A lock's controller sits on the back of a circuit board, in a battery door that rain can get into. We need a seal between the board and the plastic cover behind it, closed by the screws that hold the cover. 50,000 a year.

Heights are from the crest of a rib on the cover. The rib follows a rectangle of 40 × 23 mm on its centreline, with 3 mm corners. It is 1.24 mm thick at the crest, 1.3 at its root and 3.6 high. The board's flat, varnished face lies 1.7 mm above the crest. A lead runs along the rib's outer foot and reaches up to 2.6 mm below the crest.

The seal must stay on the rib while the cover is turned over and fitted, and must keep its spring from −10 to 50 °C.

Silicone keeps its spring over this range, and compression moulding makes the closed ring in one piece with no joint to leak.

The ring straddles the rib. Its groove is 1.0 mm wide on a rib of 1.24, so the two skirts grip and no glue is needed when the cover is turned over. They reach 1.5 mm down, which leaves 1.1 mm above the lead.

A body 3.1 mm wide and 1.3 high lies on the crest. On it stands a bead only 1 mm wide and 0.9 high. Free, the seal is 2.2 mm high in a gap of 1.7, so the board squeezes it by 0.5 mm. The narrow bead takes most of that, which keeps the force on board and cover low over the ring's 121 mm.

The model, in CadQuery:

```python
"""Gasket. The rib's crest lies on z = 0; the skirts grip its flanks. y counts from the foot of the lock's housing, so the ring's middle lies at y = 38.5."""

import cadquery as cq

SEAL, SEAL_Y, SEAL_RIB = (40, 23), 38.5, (1.3, 3.6)  # rib on the cover, round the controller
GASKET, SKIRT, BEAD = (3.1, 1.3), 1.5, (1, 0.9)  # the gasket straddles the rib, and the board squeezes its bead 0.5


def seal_ring(width, z, height):
    outer, inner = (
        cq.Workplane("XY", origin=(0, SEAL_Y, z))
        .rect(SEAL[0] + grow, SEAL[1] + grow)
        .extrude(height)
        .edges("|Z")
        .fillet(3 + grow / 2)
        for grow in (width, -width)
    )
    return outer.cut(inner)


result = (
    seal_ring(GASKET[0], -SKIRT, SKIRT + GASKET[1])
    .cut(seal_ring(SEAL_RIB[0] - 0.3, -SKIRT, SKIRT))
    .union(seal_ring(BEAD[0], GASKET[1], BEAD[1]))
)
```
